Please design the cover for the electronics box on the back of a force-feedback glove, 40 a year. Datum: middle of the box's lower front edge, x forward, y to the thumb, z up.

- Box: 104 wide, 60 long, rear corners cut from (−35, ±52) to (−60, ±26). Its 1.8 mm wall ends at z 16.
- M2.5 × 16 button-head screws, heads 4.7 × 1.4, at x −17.5 and −33.8, y ±47, over 6.6 mm posts level with the wall.
- Four cables, tied behind the front wall within y ±22, reach z 14.2.
- A 15 mm boss along y at x −52, z 8 fills y 28 to 35.5; behind x −43.2 the wall leaves the corner beyond it open.
- A switch slot, 4.8 wide, is open to the top at x −25.6 in the −y wall; its knob ends at z 12.4.
- Round seat at x −29: 36 across, 2.5 deep, 11 mm boss bored 4, 2 mm pin hole 8.5 behind.

A hand may lean on it with 100 N.

The seat decides the section. A 2.5 mm recess would nearly break through a 3 mm lid, and a disc hung under that has room for only a 2.2 mm floor above the cables. So the lid is 6 mm thick, with its top at z 22, and I hang a 39 mm disc under it. That leaves a 4 mm floor whose underside, at z 15.5, clears the cables by 1.3 mm.

Elsewhere the lid is 6 mm at the rim and 5 mm inside. A lip 1 mm deep locates it in the wall with 0.3 mm of room. The lip stops short at the front for the cable ties, and gives way round the screw posts and the 15 mm boss. A small tongue, 4.3 mm wide, drops into the switch's slot and ends 0.4 mm above the knob. Screw heads sit in 4.5 mm counterbores, 3.1 mm below the flat top, so that the 16 mm screws reach far enough down their posts. The three rear edges slope down by 1.2 mm over 6 mm, which leaves 4.8 mm at the rim there and 4.5 mm where the hollow begins. The slopes also run across the two rear counterbores, but those heads lie over 2 mm below them.

At 40 a year no mould pays, so it is PA12, powder printed with its outside down. The 100 N set the floor's thickness. As a flat PA12 plate, 2.2 mm thick on walls 56.4 mm apart, it would sink 0.177 × 100 × 56.4² / (1700 × 2.2³) = 3.1 mm; the seat's ring and boss may halve that, but the gap would be 0.1 mm. At 4 mm it sinks 0.177 × 100 × 56.4² / (1700 × 4³) = 0.5 mm, in a gap of 1.3 mm, so it stays off the cables. The price is weight: about 28 g, which is 15 g more than the thinner lid. The first lid is still to be tested with 100 N.

The part in CadQuery (millimetres):

```python
"""Lid. Built in place on the base."""

import math
import cadquery as cq

LEAD = 0.3
BOX_W, BOX_L, BOX_SIDE, BOX_REAR = 104, 60, 35, 52
BASE_H = 16
WALL = 1.8
LID_T = 6
BOX_H = BASE_H + LID_T
LID_SCREWS = [(x, y) for y in (47, -47) for x in (-17.5, -33.8)]
LID_BOSS = 6.6
LID_SPOT = 5.2
LID_SPOT_H = 4.5  # leaves 1.5 under the screws' heads
SEAT_X, SEAT_D, SEAT_H, SEAT_BOSS, SEAT_HOLE, SEAT_FLOOR = -29, 36, 2.5, 11, 4, 4  # the lid's round seat; its floor stays off the cables under 100 N
SEAT_PIN_X, SEAT_PIN = -37.5, 2  # a small hole behind the boss
BEVEL_W = 6
BEVEL_H = 1.2
CHAMFER = math.degrees(math.atan2(BOX_L - BOX_SIDE, (BOX_W - BOX_REAR) / 2))  # cut corners, from the rear wall
HUB_R = 7.5
BOSS_LOW = 2.5
BOSS_TOP = 9.9
STOP_OUT = 8
ROLL_AT = cq.Vector(-52, 38, 8)
ROLL_GAP = 0.8
MAIN_Z, MAIN_T = 8.2, 1
MAIN_TOP = MAIN_Z + MAIN_T
SWITCH_W = 4.4
KNOB = 2
SWITCH_X = (LID_SCREWS[0][0] + LID_SCREWS[1][0]) / 2


def block(x0, x1, y0, y1, z0, z1):
    return cq.Workplane(origin=(x0, y0, z0)).box(x1 - x0, y1 - y0, z1 - z0, centered=False)


def box_plate(z, height, inset=0.0, notched=True):
    """Plate with the plan of the box. The base's rear corner at the thumb is notched for the thumb arm."""
    w, r, slope = BOX_W / 2, BOX_REAR / 2, math.tan(math.radians(CHAMFER))
    x, y = ROLL_AT.x + STOP_OUT + ROLL_GAP, ROLL_AT.y - BOSS_LOW
    corner = [(x, r + (x + BOX_L) / slope), (x, y), ((y - r) * slope - BOX_L, y)] if notched else []
    outline = (
        cq.Workplane(origin=(0, 0, z))
        .polyline([(0, -w), (0, w), (-BOX_SIDE, w), *corner, (-BOX_L, r), (-BOX_L, -r), (-BOX_SIDE, -w)])
        .close()
    )
    if inset:
        outline = outline.offset2D(-inset, "intersection")
    return (
        outline.extrude(height)
        .edges("|Z")
        .filter(lambda e: e.Center().x > -BOX_SIDE - 3 or e.Center().y < 0)
        .fillet(max(2 - inset, 0.6))
    )


lid = box_plate(BASE_H, LID_T, notched=False).faces(">Z").chamfer(0.6)

bevel = (
    cq.Workplane("XZ")
    .polyline([(-BEVEL_W, -2 * BEVEL_H), (BEVEL_W, 0), (-BEVEL_W, 0)])
    .close()
    .extrude(BOX_REAR, both=True)
)
corner = cq.Vector(-(BOX_L + BOX_SIDE) / 2, (BOX_W + BOX_REAR) / 4)
for x, y, turn in ((-BOX_L, 0, 0), (corner.x, corner.y, -CHAMFER), (corner.x, -corner.y, CHAMFER)):
    lid = lid.cut(bevel.rotate((0, 0, 0), (0, 0, 1), turn).translate((x, y, BOX_H)))

# Lip inside the base's wall, and the hollow within it
lid = lid.union(box_plate(BASE_H - 1, 1, WALL + LEAD))
lid = lid.cut(box_plate(BASE_H - 1, 2, WALL + LEAD + 1.2))
lid = lid.cut(block(-5, 0, -22, 22, BASE_H - 1, BASE_H))
lid = lid.cut(cq.Workplane("XZ", origin=ROLL_AT.toTuple()).circle(HUB_R + LEAD).extrude(BOSS_TOP + LEAD))

screws = cq.Workplane(origin=(0, 0, BASE_H)).pushPoints(LID_SCREWS)
lid = lid.union(screws.circle((LID_BOSS + 2) / 2).extrude(1.2))
lid = lid.cut(screws.circle((LID_BOSS + 1.6) / 2).extrude(-1))
lid = lid.union(
    cq.Workplane(origin=(SEAT_X, 0, BOX_H - SEAT_H - SEAT_FLOOR)).circle((SEAT_D + 3) / 2).extrude(SEAT_H + 1)
)

# Round seat with its boss
seat = cq.Workplane(origin=(SEAT_X, 0, BOX_H - SEAT_H))
lid = lid.cut(seat.circle(SEAT_D / 2).extrude(SEAT_H))
lid = lid.union(seat.circle(SEAT_BOSS / 2).extrude(SEAT_H).faces(">Z").chamfer(0.5))
lid = lid.cut(seat.circle(SEAT_HOLE / 2).extrude(SEAT_H))
lid = lid.cut(
    cq.Workplane(origin=(SEAT_PIN_X, 0, BOX_H - SEAT_H)).circle(SEAT_PIN / 2).extrude(-SEAT_FLOOR / 2)
)

# Tongue that closes the switch's slot
lid = lid.union(
    block(
        SWITCH_X - KNOB - 0.15, SWITCH_X + KNOB + 0.15,
        -BOX_W / 2, -BOX_W / 2 + WALL,
        MAIN_TOP + SWITCH_W - 0.8, BASE_H,
    )
)

heads = cq.Workplane(origin=(0, 0, BOX_H)).pushPoints(LID_SCREWS)
lid = lid.cut(heads.circle(LID_SPOT / 2).extrude(-LID_SPOT_H))
lid = lid.cut(heads.circle(2.9 / 2).extrude(-(LID_T + 1)))

result = lid
```
